Three inductive switches on the side of a linear axis must sense the passing carriage. Design the target, 300 a year.

Datum: carriage centre, midway between two M3 threads at x = ±24 in a downward face. The switches' faces are 13 mm inboard of the threads and their centres 31 mm below the face. They see mild steel up to 4 mm away. One limit must trip when it stands at x = 35, the other at x = −85. The carriage then runs on for 50 mm to a buffer and 12 mm into it, and the switch must stay on all the way. Customers may also shift either limit 50 mm inward.

Grease nipples at x = ±76.5, 7 mm below the face, must stay reachable from the side. Leads lie 44 mm and more below the face.

The longest run past a switch is 50 + 50 + 12 = 112 mm, so the target is 120 mm long, from x = −85 to 35. Both ends then trip where they should.

At full height, a strip that long would hide a grease nipple. So the blade is 70 mm long at full height, and the rest is a tail only 16 mm high along the bottom edge. The nipple stays open above it.

One bend makes the whole part: a 16 mm foot under the saddle and a 36 mm blade. The blade's face is 11 mm from the screw line, which leaves 2 mm to the switches, half their range. The blade ends 8 mm above the leads.

It is 2 mm S235, laser-cut, since the switches see mild steel at full range. The bend has a 2 mm inner radius, and zinc plating keeps off rust.

The model, in OpenSCAD:

```openscad
// Flag. From the outer corner of its bend.

$fn = 96;

CLEAR_3 = 3.4;
FLAG_L = 70;
FLAG_T = 2;
FLAG_R = 2;
FLAG_FOOT = 16;
FLAG_DROP = 36;
FLAG_HOLES = [for (s = [-1, 1]) [s * 24, 11]];
LIMIT_SLIDE = 50;
FLAG_TAIL = LIMIT_SLIDE;  // below the grease nipple; at any setting a limit stays covered until the buffer is spent
FLAG_TAIL_H = 16;
eps = 0.01;

function arc(c, r, from, to, n = $fn / 4) =
    [for (i = [0 : n]) let (a = from + (to - from) * i / n) c + r * [cos(a), sin(a)]];

module section() {
    bend = [FLAG_R + FLAG_T, -FLAG_R - FLAG_T];  // both radii share this centre
    polygon(concat(
        [[0, -FLAG_DROP], [FLAG_T, -FLAG_DROP]],
        arc(bend, FLAG_R, 180, 90),
        [[FLAG_FOOT, -FLAG_T], [FLAG_FOOT, 0]],
        arc(bend, FLAG_R + FLAG_T, 90, 180)
    ));
}

module flag() {
    difference() {
        union() {
            rotate([90, 0, 90])
                linear_extrude(FLAG_L, center = true)
                    section();
            translate([-FLAG_L / 2 - FLAG_TAIL, 0, -FLAG_DROP])
                cube([FLAG_TAIL + eps, FLAG_T, FLAG_TAIL_H]);
        }
        for (p = FLAG_HOLES)
            translate([p[0], p[1], -FLAG_T - eps])
                cylinder(d = CLEAR_3, h = FLAG_T + 2 * eps);
    }
}

flag();
```
